In a thrown and belly-landed aircraft, the battery must not creep fore and aft, because the balance depends on it. This part holds it in place on a plywood floor.

Datum: middle of the battery's front face, on the floor; x aft.

- Battery: 72 long, 34 wide, 42 high. It comes in from behind and above, and must be lifted no more than 5 mm to leave rearward.
- A strap 20 wide and 1 thick runs up both sides of the battery at x = 48.
- A speed controller stands on the right from x = 14.5 to 59.5, with its face at y = 20.8. A receiver stands on the left at y = -20.8. Both stick to this part.
- The floor is 1.5 thick and can be slotted.
- Load: 34 N forward, from 228 g at 15 g.
- 60 a year.

A ring without a floor is enough, since the battery stands on the plywood. I print it in PA12: flare, lip and pegs then come in one piece, without a mould.

Inside it is 73.5 x 39 mm. That leaves 1.5 mm play in length, and 2.5 mm a side for the strap. The walls are 1.2 mm thick, thinning to 0.9 mm at the rear end of the flare, and 16 mm high, and their outer faces at 20.7 mm meet controller and receiver.

At the rear only a 4 mm lip remains, so the battery needs just a small lift to slide out. From x = 60.5, right behind the controller, the sides flare by 3.5 mm each and guide the battery in.

The front wall spans about 35 mm. Under 34 N it sees 34 x 35 / 8 = 149 N mm on 3.84 mm³, or 39 MPa even without the glued lower edge; PA12 takes about 45. Two pegs, 8 mm long, locate the ring in the floor.

The part in CadQuery (millimetres):

```python
"""Battery stop. A trough with a flared mouth: the pack slides in over the rear lip, and drops between lip and front wall. Its origin is on the pack's front."""

import cadquery as cq

PLY = 1.5
TROUGH = dict(long=73.5, wide=39, wall=1.2, high=16, flare=(13, 3.5), lip=4, tab=(18, 26))  # the battery's stop; x counts from the pack's front

long, half, wall, (flare, wider) = TROUGH["long"], TROUGH["wide"] / 2, TROUGH["wall"], TROUGH["flare"]
high, lip, (tab0, tab1) = TROUGH["high"], TROUGH["lip"], TROUGH["tab"]


def plan(more):
    """The trough's outline, grown by this much."""
    side = [(-more, half - 2 + more), (2 - more, half + more), (long - flare, half + more), (long + more, half + wider + more)]
    return [(x, -y) for x, y in side] + side[::-1]


stop = (
    cq.Workplane("XY")
    .polyline(plan(wall)).close()
    .polyline(plan(0)).close()
    .extrude(high)
)

above_lip = (
    cq.Workplane("XY", origin=(long - 1, -2 * half, lip))
    .box(1 + wall, 4 * half, high - lip, centered=False)
)

tabs = (
    cq.Workplane("XY")
    .pushPoints([((tab0 + tab1) / 2, way * (half + wall / 2)) for way in (-1, 1)])
    .rect(tab1 - tab0, wall)
    .extrude(-PLY)
)

result = stop.cut(above_lip).union(tabs)
```
